- Covers the cable where it crosses the back of the wrist, between the forearm cuff and the palm shell of a partial-hand prosthesis.
- Datum: wrist centre; X to the fingers, Z out of the back of the hand.
- Below: a silicone liner whose top rises from about Z 15 at the cuff to Z 17 at the palm. The cover is fixed to it.
- Cuff end: a face tilted 9.5°, crossing X −3 at Z 11. Palm end: a cap that starts at X 8.5.
- Cable: 2.7 mm across. It slides lengthwise as the wrist moves: it is clipped to the palm shell at X 14.5, and its slack lies in the cuff.
- Motion: the wearer's wrist bends through 95° about the datum's Y axis, 70° toward the palm and 25° back from the position given here, many times an hour, and must hardly feel the cover.
- Sweat, rain and sleeves rub on it.
- 300 a year.

The cover has to fold with the wrist and stay on a silicone liner. Few adhesives hold on silicone except silicone's own, so I make the cover of the same rubber and bond it.

A duct that fills the gap from cuff to cap can't follow the whole bend. With its roof 20.5 mm above the wrist's axis, it would span 10.1 mm. Bending 70° toward the palm opens that by 20.5 × 1.22 = 25 mm, to 35 mm: even stretched to twice its length, the duct would leave 15 mm of cable bare. Bending 25° back closes it by 20.5 × 0.436 = 8.9 mm, to about 1 mm, and the duct would jam between cuff and cap.

So the cover is a soft tube on the cable itself: silicone tube of 3 mm bore and 4 mm outside, a common size, cut to 50 mm. The 2.7 mm cable nearly fills it, so it can't kink. Its section has 8.6 mm⁴, and the rubber about 2 MPa: to bend it round the wrist, at a radius of some 18 mm, takes 2 × 8.6 / 18 = 1 N mm, which the wearer won't feel. Its round back has no edge for a sleeve to catch.

Only its first 5 mm, half of them under the cap, are bonded to the liner, with a bead of silicone adhesive that fills the 0.2 mm or so below it. There liner, cable and palm shell move as one. The rest slides in and out of the cuff with the cable, through a gap about 4.6 mm high. The tube starts at X 11, from where it is 2.5 + 35 = 37.5 mm to the cuff at full bend, so at least 12.5 mm of it stay inside the cuff.

With the wrist 25° back, the edge of the cuff's roof would pinch the tube. The underside of that edge swings round at 19.6 mm from the wrist's axis, and beside the cap it comes over liner that lies at 17.6 mm: that leaves 2 mm for a tube of 4 mm. So I ask the cuff's designer for a notch in the edge over the tube, 6 mm wide and reaching 6 mm back, with its edges rounded. At full bend, 12.5 − 6 = 6.5 mm of tube still lie behind the notch.

I ask the cable's designer to have the tube threaded on before the plugs. It is bonded before the cap goes on. Rain can still get into cuff and cap round the tube, so I ask for a coat of protective lacquer on the circuit boards at both ends of the cable.

The program draws the tube as it lies with the wrist in the position given here.

CAD program (CadQuery, mm):

```python
"""Bridge: a soft tube on the cable, over the wrist."""

import cadquery as cq

BRIDGE_D, BRIDGE_BORE = 4, 3
# The cable's way from the palm clip over the liner, through the cuff's mouth and toward its slack: 50 mm. The first 5 mm are bonded to the liner
BRIDGE_COURSE = [(11, 0, 19.8), (5.5, 0, 18.3), (-2, -0.2, 17.15), (-9, -1, 18.55), (-16.9, -2.2, 20.3), (-25.7, -6.2, 22), (-35.8, -11.4, 23.9)]

course = cq.Workplane("XY").spline(BRIDGE_COURSE)
bridge = (
    cq.Workplane(cq.Plane(origin=BRIDGE_COURSE[0], normal=course.val().tangentAt(0)))
    .circle(BRIDGE_D / 2)
    .circle(BRIDGE_BORE / 2)
    .sweep(course)
)

result = bridge
```
